A robotic mower shows a red band of light round its tail, in the joint between the rear body's deck and the top shell. This part is that band.
- Datum: mower's centreline (x), y rearward, the deck as z 0; mm.
- The deck's edge runs through (±129, 295), (±114, 343) and (0, 352.5), with rounded corners. The band follows it from y 273 on one side to y 273 on the other.
- The shell's edge hangs about 10 to 17 above the deck and varies along the way. Leave 0.5.
- Screw bosses for 2.9 mm screws in the deck: (±115, 290) and (±22, 341).
- Two screw wells 10.5 across at (±55, 332) must stay open.
- It carries a self-adhesive LED strip, 5 high and 2 thick, 2 W.
- Sun, rain, knocks from branches.
- 50,000 a year.

The band must glow evenly and also close the joint, so it is one red polycarbonate moulding, tough enough for branches.

Its wall is 3 mm thick at the foot and follows the deck's edge. The top is cut to the shell's curve, with 0.5 mm left between them. Upright flutes, 6 mm apart, cover the outside and break up the bright spots of the LEDs.

Inside, a flat foot 2 mm high reaches to 15.5 mm behind the outer face. It takes the four screws, all driven from above before the shell goes on, and carries a rib behind the wall, on which the LED strip stands. Round the two screw wells the foot is cut away by 11.5 mm holes. A 1.5 mm radius joins foot and wall, where a knock bends the part most. Clear of it, a strip on the foot itself would lie 4.5 to 6.5 mm behind the outer face; but the heads of the two screws at (±22, 341), 5.6 mm across, begin at 4.9 mm and would stand 1.6 mm into it. The rib therefore lifts the strip to 4.6 mm above the deck, 0.2 mm over these heads, which are 2.4 mm high. It stops for 8 mm at each of the two, and the strip, stuck on once the screws are in, bridges the gaps. The strip's top, at 9.6 mm, stays below the wall's, which is at least 10.5 mm high.

Everything draws straight up, so the mould needs no slide.

The model, in build123d:

```python
"""Tail light. Drawn in place on the mower: the deck lies at z = 220."""

import math
from functools import cache
from build123d import *

DRAFT = 1.5
COVE = 1.5
SMALL_CLEAR = 3.3
WELL = 10.5  # bore that takes a screw head or a boss
CROWN_X = (0, 45, 80, 120, 165, 215, 270)
CROWN = {
    -355: (220, 218, 201, 189, 175, 157, 133),
    -290: (229, 228, 219, 211, 199, 181, 156),
    -228: (238, 237, 236, 231, 220, 202, 176),
    -155: (260, 259, 258, 254, 245, 225, 197),
    -65: (276, 276, 275, 271, 258, 236, 204),
    20: (280, 280, 279, 274, 260, 238, 206),
    105: (278, 278, 276, 271, 258, 236, 204),
    190: (271, 271, 269, 263, 250, 228, 198),
    255: (261, 260, 257, 250, 236, 214, 184),
    320: (247, 246, 244, 239, 225, 203, 174),
    385: (234, 233, 232, 227, 213, 192, 163),
}
SHELL_RIM = 7
SEAM = 0.5
REAR_DECK_Z, LIGHT_START, LIGHT_FLUTE_PITCH = 220, 273, 6
BAND_PLAN = [(164, 145, 0), (157, 192, 12), (142.5, 235, 20), (127, 295, 25), (112.5, 341.5, 32), (0, 351.5, 55)]
REAR_WELLS, LIGHT_SCREWS = [(124, 196), (55, 332)], [(115, 290), (22, 341)]


def both(half):
    """A half plan or a list of places, with its mirror image across x = 0."""
    return [*half, *[(-x, *rest) for x, *rest in reversed(list(half)) if x]]


def four(x, y):
    return both([(x, -y), (x, y)])


def oblong(x, y, r, at=(0, 0)):
    return [(at[0] + a, at[1] + b, r) for a, b in four(x, y)]


def lean(height, draft=DRAFT):
    return abs(height) * math.tan(math.radians(draft))


def ring(corners, z=None, inset=0.0, drop=0.0):
    """Control points of the straights and rounded corners of an anticlockwise outline. z: a level, or a function of x and y that it follows."""
    spots = [Vector(c[0], c[1], 0) for c in corners]
    ways = [(b - a).normalized() for a, b in zip(spots, spots[1:] + spots[:1])]
    tips, cuts = [], []
    for k, corner in enumerate(corners):
        a, b = ways[k - 1], ways[k]
        level = corner[2] if z is None else 0 if callable(z) else z
        tips.append(spots[k] + Vector(0, 0, 1).cross(a + b) * (inset / (1 + a.dot(b))) + Vector(0, 0, level - drop))
        cuts.append(corner[-1] and max(corner[-1] - inset * a.cross(b).Z / (1 + a.dot(b)), 0.5))
    toward = lambda k, j: tips[k] + (tips[j] - tips[k]) * min(cuts[k] / (tips[j] - tips[k]).length, 0.48)
    runs = []
    for k in range(len(tips)):
        after = (k + 1) % len(tips)
        if cuts[k]:
            runs.append([toward(k, k - 1), tips[k], toward(k, after)])
        runs.append([toward(k, after), toward(after, k)])
    if not callable(z):
        return runs
    draped = []
    for run in runs:
        a, b, c = run if len(run) == 3 else (run[0], (run[0] + run[1]) / 2, run[1])
        high = [z(p.X, p.Y) for p in (a, (a + b * 2 + c) / 4, c)]
        draped.append([p + Vector(0, 0, h) for p, h in zip((a, b, c), (high[0], 2 * high[1] - (high[0] + high[2]) / 2, high[2]))])
    return draped


def wire(runs):
    return Wire([Edge.make_bezier(*run) if len(run) == 3 else Edge.make_line(*run) for run in runs])


def hull(rings, spans=None):
    """A solid lofted through rings. spans: for each band, 1 if it is straight, 2 if it is an arc across the corner ring between its ends, 3 if two rings steer it."""
    faces, start = [Face(wire(rings[0])), Face(wire(rings[-1]))], 0
    for span in spans or [1] * (len(rings) - 1):
        for rows in zip(*rings[start:start + span + 1]):
            (a, *_, b), (c, *_, d) = rows[0], rows[-1]
            flat = span == 1 and len(rows[0]) == 2 and abs((b - a).cross(c - a).normalized().dot(d - a)) < 1e-8
            weights = [[w] * len(rows[0]) for w in (1, math.sqrt(0.5), 1)] if span == 2 else None
            faces.append(Face(Wire.make_polygon([a, b, d, c])) if flat else Face.make_bezier_surface(list(rows), weights))
        start += span
    return Solid(Shell(faces)).fix()


def block(plan, root, tip, inset=0.0, draft=DRAFT, cove=0.0, edge=0.0):
    """A drafted extrusion of a plan that narrows from the level root to the level tip. cove, edge: the radii at its root and round its tip."""
    height = abs(tip - root)
    foot = [(0, -cove), (0, 0), (cove, 0)] if cove else [(0, 0)]
    head = [(height - edge, 0), (height, 0), (height, edge)] if edge else [(height, 0)]
    return hull([ring(plan, root + math.copysign(h, tip - root), inset + lean(h, draft) + more) for h, more in foot + head], [span for span in (len(foot) - 1, 1, len(head) - 1) if span])


def band(plan, root, tip, inset, width, draft=DRAFT, cove=0.0):
    """A rib that runs all round a plan. cove: the radius inside its root."""
    past = math.copysign(1, tip - root)
    return block(plan, root, tip, inset, draft) - block(plan, tip + past, root if cove else root - past, inset + width - lean(abs(tip - root) + 1, draft), draft, edge=cove)


def post(at, root, tip, d, draft=1.0, cove=0.0, edge=0.0):
    """A round boss or cored hole, d across at its tip and wider toward its root. cove, edge: the radii at its root and round its tip."""
    place, height, r = Plane((*at, root), z_dir=(0, 0, tip - root)), abs(tip - root), d / 2 + lean(tip - root, draft)
    body = Solid.make_cone(r, d / 2, height, place) if draft else Solid.make_cylinder(r, height, place)
    if cove:
        start, end = (r + cove, 0, 0), (r - lean(cove, draft), 0, cove)
        side = Wire.make_polygon([end, (d / 2, 0, height), (0, 0, height), (0, 0, 0), start], close=False)
        body = place * Solid.revolve(Face(Wire([Edge.make_tangent_arc(end, Vector(r, 0, 0) - end, start), *side.edges()])), 360, Axis.Z)
    return body.fillet(edge, body.edges().sort_by(Axis(place.origin, place.z_dir))[-1:]) if edge else body


def hole(at, start, end, d):
    return post(at, start, end, d, 0)


def sharp_edges(part, inside=True):
    """The edges at which two faces meet in a sharp inside or outside corner."""
    sides = {}
    for face in part.faces():
        for edge in face.edges():
            sides.setdefault(edge, []).append((face.normal_at(edge @ 0.5), edge % 0.5))
    turn = lambda first, second: first[0].cross(second[0]).dot(first[1])
    return ShapeList(edge for edge, pair in sides.items() if len(pair) == 2 and turn(*pair) * (-1 if inside else 1) > 0.5)


@cache
def crown():
    return Face.make_surface_from_array_of_points([[(x, y, z) for x, z in sorted(both(list(zip(CROWN_X, row))))] for y, row in CROWN.items()], tol=0.05, min_deg=3, max_deg=3)


def under(surface, drop=0.0):
    """All that lies more than drop below a surface."""
    return Solid.extrude(Pos(0, 0, -drop) * surface, (0, 0, -300))


def tail_band(side):
    """The strip between the rear fascia's deck and the shell, ahead of (-1) or behind (1) the light's ends."""
    strip = band(both(BAND_PLAN), REAR_DECK_Z, 262, 0, 3, 0.8, COVE * (side < 0)) & under(crown(), SHELL_RIM + SEAM)
    return strip & block(oblong(200, 100, 0, (0, LIGHT_START + side * 100.2)), REAR_DECK_Z - 1, 270, draft=0.8)


outline = wire(ring(both(BAND_PLAN), REAR_DECK_Z, -0.6))
middle = outline.param_at_point(outline.closest_points(Vertex(0, 400, REAR_DECK_Z))[0])
flutes = [outline @ (middle + k * LIGHT_FLUTE_PITCH / outline.length) for k in range(-35, 36)]
with BuildPart() as light:
    add(tail_band(1))
    add([post((p.X, p.Y), 262, REAR_DECK_Z - 1, 2.4, 1.5) for p in flutes if p.Y > LIGHT_START + 4], mode=Mode.SUBTRACT)
    add(band(both(BAND_PLAN), REAR_DECK_Z, REAR_DECK_Z + 2, 1.5, 14) & block(oblong(200, 100, 0, (0, LIGHT_START + 104)), REAR_DECK_Z - 1, 240))
    fillet(sharp_edges(light.part).filter_by_position(Axis.Z, REAR_DECK_Z, REAR_DECK_Z + 3), COVE)
    # A rib carries the LED strip over the heads of the rear two screws, and stops beside them
    add([band(both(BAND_PLAN), REAR_DECK_Z + 1, REAR_DECK_Z + 4.6, 4.7, 2.2) & block(oblong(half, 100, 0, (x, LIGHT_START + 106)), REAR_DECK_Z, 240) for x, half in ((-86, 60), (0, 18), (86, 60))])
    add([hole(at, REAR_DECK_Z, REAR_DECK_Z + 3, SMALL_CLEAR) for at in both(LIGHT_SCREWS)], mode=Mode.SUBTRACT)
    add([post(at, 240, REAR_DECK_Z - 1, WELL + 1) for at in both(REAR_WELLS[1:])], mode=Mode.SUBTRACT)

result = light.part
```
